A wire feeder rides on a robot's elbow in an open steel tray and needs a cover against spatter and knocks. With x forward, y sideways and z up from the elbow axis, in mm, the tray's outer sides are at y = −93 and 70, run from x = −168 to 40 and end at z = 186, with M4 threads in both at x = −150 and 24, z = 175. The feeder reaches up to z = 281. Its 66 mm motor, centred on x = −136, z = 225, reaches y = −85 and needs air; the operator wants to see the front feed rolls at x = −42. Wire enters at the back and the torch cable leaves at the front, where the feeder's own guard covers only y = −38 to 59. Plan for 400 a year.

Both ends have to stay open for wire and cable, so the cover is a channel turned upside down over the tray. Its inside width is the tray's 163 mm, and its sides overlap the tray by 20 mm, with two screws in each. With the four screws out, the cover lifts off.

The roof's underside is at z = 284.5, 3.5 mm over the feeder, and the near side clears the motor by 8 mm. That side has a 69 × 60 mm window at the motor for air, one of 68 × 54 mm at the front rolls, and a small one between them.

The window at the rolls is open: a hand fits through it and reaches the turning rolls, about 85 mm behind the sheet, and the open ends let fingers in too. As drawn, nothing guards the rolls. A pane in the window would leave the ends, so the rolls need a guard of their own, which is asked of the feeder's designer: a clear box of 2 mm polycarbonate, screwed on over all four rolls and the two pressure knobs 2 mm above them, which together take up 72 × 76 mm. At 79 × 82 mm outside and 23 mm deep, it fits between the feeder's outer wire guides, 80 mm apart, and lies 77 mm inside the cover's near side. It is closed round its edge except for a 4 mm slot at each end, where the wire passes. The feeder mustn't run without it. To change the rolls or set their pressure, the cover comes off first, then the guard. The operator still sees the rolls through it.

At the front, a 47 mm wide flap bends down from the roof and shields part of the corner that the feeder's own front guard leaves open.

Sheet of 1.5 mm DC01 is light, and the two long bends stiffen it. It is laser-cut, bent, tumbled and powder-coated.

The model, in CadQuery:

```python
"""Feeder hood."""

import math
import cadquery as cq

CLEAR = {3: 3.4, 4: 4.5, 5: 5.5, 6: 6.6, 8: 9, 10: 11, 12: 13.5}

TRAY_REAR = -168
TRAY_FRONT = 40
TRAY_NEAR = -93
TRAY_FAR = 70
HOOD_T, HOOD_TOP, HOOD_LOW = 1.5, 286, 166
HOOD_SCREWS = [(-150, 175), (24, 175)]
HOOD_WINDOWS = [(-157, -88, 198, 258, 10), (-58, 10, 204, 258, 10), (-81, -65, 191, 214, 4)]  # open: the feeder still needs a clear guard of its own over the rolls
HOOD_LIP = (-42, -89)
HOOD_FLAP = [(HOOD_LIP[1], 190), (-80, 190), (-80, 236), (-60, 261), (HOOD_LIP[0], 261)]


def channel(y0, y1, z_web, z_tip, thick, x0, x1):
    """A bent channel along x, by its outside sizes; the inside radius is one thickness."""
    outside = (
        cq.Workplane("XY", origin=(x0, y0, z_tip))
        .box(x1 - x0, y1 - y0, z_web - z_tip, centered=False)
        .edges("|X and >Z")
        .fillet(2 * thick)
    )
    inside = (
        cq.Workplane("XY", origin=(x0, y0 + thick, z_tip))
        .box(x1 - x0, y1 - y0 - 2 * thick, z_web - z_tip - thick, centered=False)
        .edges("|X and >Z")
        .fillet(thick)
    )
    return outside.cut(inside)


y0, y1, t = TRAY_NEAR - HOOD_T, TRAY_FAR + HOOD_T, HOOD_T

# the lip bends down about (TRAY_FRONT, bend)
bend = HOOD_TOP - 2 * t
s = math.sqrt(0.5)
lip = (
    cq.Workplane("XZ", origin=(0, HOOD_LIP[0], 0))
    .moveTo(TRAY_FRONT, HOOD_TOP - t)
    .threePointArc((TRAY_FRONT + t * s, bend + t * s), (TRAY_FRONT + t, bend))
    .lineTo(TRAY_FRONT + t, HOOD_TOP - 4)
    .lineTo(TRAY_FRONT + 2 * t, HOOD_TOP - 4)
    .lineTo(TRAY_FRONT + 2 * t, bend)
    .threePointArc((TRAY_FRONT + 2 * t * s, bend + 2 * t * s), (TRAY_FRONT, HOOD_TOP))
    .close()
    .extrude(HOOD_LIP[0] - HOOD_LIP[1])
)
flap = (
    cq.Workplane("YZ", origin=(TRAY_FRONT + t, 0, 0))
    .polyline(HOOD_FLAP + [(y, HOOD_TOP - 4) for y in HOOD_LIP])
    .close()
    .extrude(t)
)

part = channel(y0, y1, HOOD_TOP, HOOD_LOW, t, TRAY_REAR, TRAY_FRONT).union(lip).union(flap)

for u0, u1, v0, v1, r in HOOD_WINDOWS:
    window = (
        cq.Workplane("XY", origin=(u0, y0, v0))
        .box(u1 - u0, t, v1 - v0, centered=False)
        .edges("|Y")
        .fillet(r)
    )
    part = part.cut(window)

screws = (
    cq.Workplane("XZ", origin=(0, y1, 0))
    .pushPoints(HOOD_SCREWS)
    .circle(CLEAR[4] / 2)
    .extrude(y1 - y0)
)

result = part.cut(screws)
```
